A painting robot's turning column has one open side, through which its motors are fitted. This part closes it.

- Rim: flat, leaning 20° from vertical, 25 mm wide and 18 mm thick, in iron that can be tapped anywhere along it.
- Rim outline, in its own plane, x forward and y down the slope: the tangents round circles (x, y, radius) at (−149, −132, 72), (125, −32, 170), (129, 128, 73) and (−128, 110, 91) mm. An arc of 251 mm radius replaces the tangent between the second and third.
- A horizontal motor crosses the rim plane at (130, −24) and stands 100 mm out of it along its axis. It is 130 mm square for the first 55 mm, then 104 mm round.
- Inside: 1 kPa over the booth's pressure. Outside: solvent and overspray, wiped off by hand.
- Fitters remove it for service.
- 200 a year.

The motor stands 100 mm out of the opening, so a flat plate can't close it. I draw a hood that starts flush with the column and narrows to a flat back, about 30 mm beyond the motor. Smooth sides wipe clean. A double-curved shell at 200 a year suits sand casting; A356 keeps it light enough to lift off, with walls of nominally 6 mm.

Pressure pushes with only 1,000 Pa × 0.19 m² = 190 N. Sealing, not strength, therefore sets the screws: thirteen M6, about 103 mm apart. The gap over the front drum's crown is about 300 mm, where the deep hood is stiff enough without them.

A 10 mm lip backs the gasket. Each screw sits in a scallop of 8 mm radius, open to the outside, so a straight key reaches it while the hood stays flush with the column. A 1 mm spot face leaves 6 mm of metal under each head.

CAD program (CadQuery, mm):

```python
"""Turret cover."""

import math
import cadquery as cq

X, Z = cq.Vector(1, 0, 0), cq.Vector(0, 0, 1)


def polar(angle):
    return cq.Vector(math.cos(angle), math.sin(angle))


def belt(circles, inset=0):
    """The outline that runs anticlockwise round circles (x, y, r) on their tangents."""
    circles, runs = [(cq.Vector(x, y), r - inset) for x, y, r in circles], []
    for (a, ra), (b, rb) in zip(circles, circles[1:] + circles[:1]):
        span = b - a
        way = math.atan2(span.y, span.x) - math.acos(max(-1, min(1, round((ra - rb) / span.Length, 12))))
        runs.append((way, a + polar(way) * ra, b + polar(way) * rb))
    edges = []
    for (c, r), (came, _, start), (goes, end, on) in zip(circles, runs[-1:] + runs, runs):
        half = came + (goes - came) % math.tau / 2
        edges.append(cq.Edge.makeThreePointArc(start, c + polar(half) * r, end))
        if (on - end).Length > 1e-6:
            edges.append(cq.Edge.makeLine(end, on))
    return cq.Wire.assembleEdges(edges)


def bellied(circles, r):
    """The same circles, with an arc of radius r in place of the tangent between the second and the third."""
    (a, ra), (b, rb) = [(cq.Vector(x, y), r - small) for x, y, small in circles[1:3]]
    span = (b - a).Length
    along = (ra ** 2 - rb ** 2 + span ** 2) / (2 * span)
    centre = a + (b - a) * (along / span) + Z.cross(b - a) * (math.sqrt(ra ** 2 - along ** 2) / span)
    return [*circles[:2], (centre.x, centre.y, r), *circles[2:]]


def leaning(origin, slant, offset=0):
    """A plane that faces +Y, turned about X by slant and moved along its normal."""
    normal = cq.Vector(0, math.cos(math.radians(slant)), math.sin(math.radians(slant)))
    return cq.Plane(cq.Vector(*origin) + normal * offset, X, normal)


SLANT = 20  # of the cover's face
RIM = leaning((0, 92, 467), SLANT)
RIM_W = 25


def on_slope(circles, plane):
    """Side-outline circles in a plane that leans like the cover's, and whose y runs down the slope."""
    return [(x, (z - plane.origin.z) / plane.yDir.z, r) for x, z, r in circles[::-1]]


LID_OUTLINE = [(-128, 364, 91), (129, 347, 73), (125, 497, 170), (-149, 591, 72)]  # where the slope cuts the turret's skin
LID_BELLY_R = 251
LID = bellied(on_slope(LID_OUTLINE, RIM), LID_BELLY_R)
RIM_PATH = belt(LID, 11)
RIM_STATIONS = [(0.43 + 0.067 * k) % 1 for k in range(13)]  # of the cover's screws along it: none on the drum's crown, where the deep hood needs none
RIM_SPOTS = [(p.x, p.y) for p in RIM_PATH.positions(RIM_STATIONS)]
HOOD_ROWS = [  # share of the way to its flat back, and the side outline there
    (0, LID_OUTLINE),
    (0.2, [(-127, 369, 87), (118, 349, 66), (123, 495, 163), (-147, 586, 69)]),
    (0.4, [(-125, 374, 81), (98, 356, 62), (126, 493, 150), (-143, 579, 64)]),
    (0.6, [(-121, 382, 72), (78, 368, 57), (133, 493, 132), (-136, 569, 57)]),
    (0.8, [(-116, 391, 61), (62, 382, 52), (147, 496, 108), (-127, 557, 49)]),
    (0.93, [(-111, 400, 51), (54, 396, 46), (163, 500, 86), (-119, 549, 42)]),
    (1, [(-106, 408, 42), (50, 406, 40), (173, 503, 70), (-112, 543, 35)])]
HOOD_Y, HOOD_WALL, HOOD_POINTS = 219, 6, 48
LIP = 10  # the flange inside its rim
SCALLOP_Z, SCALLOP_R, SCALLOP_H = 7, 8, 80  # in which its screws sit: floor, radius and height
SCREW_D, BORE_D, BORE_DEPTH = 6.6, 12, 1


def hood(inset=0):
    hinge, sections = RIM.origin.z - (HOOD_Y - RIM.origin.y) / math.tan(math.radians(SLANT)), []
    for high, circles in HOOD_ROWS:
        plane = leaning((0, HOOD_Y, hinge), SLANT * (1 - high), -inset * min(1, 2.5 * high))
        outline = belt(bellied(on_slope(circles, plane), LID_BELLY_R * (1 + 4 * high)), inset * (1 - 0.6 * high ** 2))
        points = [RIM.toLocalCoords(plane.toWorldCoords(p))
                  for p in outline.positions([k / HOOD_POINTS for k in range(HOOD_POINTS)])]
        spline = cq.Edge.makeSpline(points, periodic=True, parameters=list(range(HOOD_POINTS + 1)))
        sections.append(cq.Wire.assembleEdges([spline]))
    return cq.Solid.makeLoft(sections)


def scallops(wall=0):
    """Open toward the rim; with a wall, the bosses behind them."""
    pockets = []
    for t in RIM_STATIONS:
        seat = RIM_PATH.positionAt(t)
        mouth = seat + RIM_PATH.tangentAt(t).cross(Z) * (3 * SCALLOP_R)
        outline = belt([(seat.x, seat.y, SCALLOP_R), (mouth.x, mouth.y, SCALLOP_R + 3)], -wall)
        pocket = cq.Solid.extrudeLinear(outline, [], cq.Vector(0, 0, SCALLOP_H), -2)
        pockets.append(pocket.translate(cq.Vector(0, 0, SCALLOP_Z)))
    return cq.Compound.makeCompound(pockets)


body = cq.Workplane(obj=hood()).cut(scallops())

room = (
    cq.Workplane(obj=hood(HOOD_WALL))
    .cut(cq.Workplane("XY").box(800, 800, 2 * LIP))
    .cut(scallops(HOOD_WALL))
    .union(cq.Workplane(obj=cq.Solid.extrudeLinear(belt(LID, RIM_W + 1), [], cq.Vector(0, 0, LIP))))
)

cover = (
    body.cut(room)
    .copyWorkplane(cq.Workplane("XY", origin=(0, 0, SCALLOP_Z)))
    .pushPoints(RIM_SPOTS)
    .cboreHole(SCREW_D, BORE_D, BORE_DEPTH, SCALLOP_Z)
)

result = cover
```
